Each of an underwater vehicle's seven thrusters needs a shroud that guides the water, fairs the hub's tail and carries up to 50 N of thrust either way; that makes 280 a year. Measured from the mouth plane and the shaft, a 76 mm propeller turns between 11 and 27 mm with its 39 mm hub ending at 28.5, and the motor's support ring, 91.5 mm across, sits in the first 10 mm with screws of 2.5 mm at 6 mm, at 90, 180 and 270 degrees from the foot. The foot lies flat 50 mm from the shaft, with four M3 fixings on a 19 mm square centred at 22 mm. Some units stand tail up, and their trapped air must escape.

At 280 a year a small mould pays, and polycarbonate takes knocks.

Shroud, four struts and tail cone are one piece. The bore narrows to 39 mm radius at 29.5 mm, where the mould halves meet, and widens to 42.3 mm at the outlet. The blades have about 1 mm of clearance.

A deep ring groove from the mouth splits the thick shroud into two walls of 1.9 to 2.7 mm, which cool evenly. The solid rim behind the groove is up to 4.5 mm thick and cools last, so slight sink marks must be allowed there. The cone is hollow too, and faces along the pull have 0.6 degrees of draft or more.

Thrust levers on the foot with 50 x 50 = 2,500 N mm, so two of the four inserts pull with 66 N each. They sit in bosses 8.5 mm across, formed with one slide. The three screw holes are drilled later, which saves more slides, and so is a 2 mm air vent in the tip.

Without a vent, the ring groove of a unit that stands tail up holds about 23 cm3 of air above the motor's ring, which lifts with 0.23 N and shrinks with depth. Two 3 mm holes let it out, 36 mm from the mouth, at 90 and 270 degrees from the foot. They reach 0.5 mm past the groove's closed end, which lies at 37 mm, so that no pocket is left above them. They go through the outer wall only and are drilled with the others, against a stop, as the inner wall stands 1.4 mm behind.

CAD program (CadQuery, mm):

```python
"""Duct."""

import math
import cadquery as cq

LOCK_ANGLES = (45, 135, 225, 315)
DUCT_R = 48.5
DUCT_L = 44
THROAT_R = 39
HUB_R = 19.5
TAIL_Z = 67
LIP_L, LIP_R, THROAT_Z, DRAFT = 10, 46, 29.5, 1
DUCT_OUTSIDE = [(DUCT_R, 0), (DUCT_R - 0.3, 17, 60), (45.3, DUCT_L, 1)]
DUCT_INSIDE = [(42.3, DUCT_L, 1), (THROAT_R, THROAT_Z), (THROAT_R + 0.2, LIP_L)]
DUCT_CORING = [(41.3, LIP_L), (41.7, THROAT_Z), (42.6, 37, 0.4), (43.8, 37, 0.4), (44.2, THROAT_Z), (LIP_R - 0.4, 17), (LIP_R, 0)]  # keeps the walls even
STRUT_T, STRUT_L = 3, 13
FOOT_R, FOOT_Z, FOOT_PITCH = 50, 22, 19  # four M3 holes on a 19 mm square
FOOT_BOSS_D, ARM_SCREW_Z = 8.5, 6
TIP_VENT_D = 2
GROOVE_VENT_D, GROOVE_VENT_Z, GROOVE_VENT_L = 3, 36, 5.3  # through the outer wall only, at the ring groove's closed end
CLEAR = {2: 2.2, 2.5: 2.9, 3: 3.4, 4: 4.5, 5: 5.5, 8: 8.5}


def blend(before, corner, after, radius):
    """Start, middle and end of the arc that rounds a corner."""
    a, b = (before - corner).normalized(), (after - corner).normalized()
    half = a.getAngle(b) / 2
    reach = radius / math.tan(half)
    return corner + a * reach, corner + (a + b).normalized() * (radius / math.sin(half) - radius), corner + b * reach


def outline(corners, plane):
    """A closed profile through corners (u, v) or (u, v, radius)."""
    points = [cq.Vector(c[0], c[1]) for c in corners]
    radii = [c[2] if len(c) > 2 else 0 for c in corners]
    turns = [blend(points[k - 1], p, points[(k + 1) % len(points)], r) if r else (p, p, p) for k, (p, r) in enumerate(zip(points, radii))]
    last = turns[-1][2]
    profile = cq.Workplane(plane).moveTo(last.x, last.y)
    for k, (start, middle, end) in enumerate(turns):
        if (start - turns[k - 1][2]).Length > 1e-6:
            profile = profile.lineTo(start.x, start.y)
        if radii[k]:
            profile = profile.threePointArc((middle.x, middle.y), (end.x, end.y))
    return profile.close()


def spun(profile):
    """A profile on XZ, revolved about the duct's axis."""
    return profile.revolve(360, (0, 0, 0), (0, 1, 0))


def turned(body, angle):
    return body.rotate((0, 0, 0), (0, 0, 1), angle)


QUARTERS = (0, 90, 180, 270)
INSERT_D = 4
INSERT_HOLE_L = 5.6
PLASTIC_HEAD = 4.8
TIP_VENT_L = 6


def ogive(shoulder_z, tip_z, radius, tip_r):
    """Half section of the tail cone: drafted up to its shoulder, then an arc to a small tip."""
    lean = math.tan(math.radians(DRAFT))
    return (
        cq.Workplane("XZ")
        .moveTo(0, tip_z)
        .lineTo(0, THROAT_Z)
        .lineTo(radius, THROAT_Z)
        .lineTo(radius - lean * (shoulder_z - THROAT_Z), shoulder_z)
        .tangentArcPoint((tip_r, tip_z), relative=False)
        .close()
    )


def cone_hollow():
    return spun(ogive(35, TAIL_Z - 3, HUB_R - 2.5, 0.6))


DUCT_SCREW_ANGLES = QUARTERS[1:]  # none lies under the foot, so motor and propeller come out of a duct that stays on its mount
GROOVE_VENT_ANGLES = (90, 270)  # air leaves the groove here when the duct stands tail up


def tail_cone():
    """The cone with its four struts, still solid."""
    tail = spun(ogive(35, TAIL_Z, HUB_R, TIP_VENT_D / 2 + 0.3))
    top = THROAT_Z + STRUT_L
    corners = [(STRUT_T / 2, THROAT_Z), (STRUT_T / 2 - 0.5, top, 0.9), (0.5 - STRUT_T / 2, top, 0.9), (-STRUT_T / 2, THROAT_Z)]
    strut = outline(corners, "YZ").extrude(27).translate((HUB_R - 3.5, 0, 0))
    for angle in LOCK_ANGLES:
        tail = tail.union(turned(strut, angle))
    return tail


def foot_bosses():
    boss = cq.Solid.makeCone(FOOT_BOSS_D / 2 + 0.2, FOOT_BOSS_D / 2, 6.5)
    return (
        cq.Workplane("YZ", origin=(FOOT_R - 6.5, 0, FOOT_Z))
        .rarray(FOOT_PITCH, FOOT_PITCH, 2, 2)
        .eachpoint(lambda place: boss.moved(place), True)
    )


def duct_screw():
    """A countersunk clearance hole, pointing along x."""
    d, head = CLEAR[2.5], PLASTIC_HEAD
    cone = (head - d) / 2
    return (
        cq.Workplane("XZ", origin=(DUCT_R - 0.1, 0, ARM_SCREW_Z))
        .polyline([(-4, 0), (-4, d / 2), (-cone, d / 2), (0, head / 2), (3, head / 2), (3, 0)])
        .close()
        .revolve(360, (0, 0, 0), (1, 0, 0))
    )


duct = spun(outline(DUCT_OUTSIDE + DUCT_INSIDE + [(THROAT_R + 0.2, 0)], "XZ"))
duct = duct.union(tail_cone()).union(foot_bosses())
duct = duct.cut(spun(outline(DUCT_CORING + [(THROAT_R - 1, 0), (THROAT_R - 1, LIP_L)], "XZ")))
duct = duct.cut(cone_hollow())

insert_holes = (
    cq.Workplane("YZ", origin=(FOOT_R, 0, FOOT_Z))
    .rarray(FOOT_PITCH, FOOT_PITCH, 2, 2)
    .circle(INSERT_D / 2)
    .extrude(-INSERT_HOLE_L)
)
duct = duct.cut(insert_holes)

screw = duct_screw()
for angle in DUCT_SCREW_ANGLES:
    duct = duct.cut(turned(screw, angle))

duct = duct.cut(cq.Workplane("XY", origin=(0, 0, TAIL_Z)).circle(TIP_VENT_D / 2).extrude(-TIP_VENT_L))

groove_vent = cq.Workplane("YZ", origin=(DUCT_R, 0, GROOVE_VENT_Z)).circle(GROOVE_VENT_D / 2).extrude(-GROOVE_VENT_L)
for angle in GROOVE_VENT_ANGLES:
    duct = duct.cut(turned(groove_vent, angle))

result = duct
```
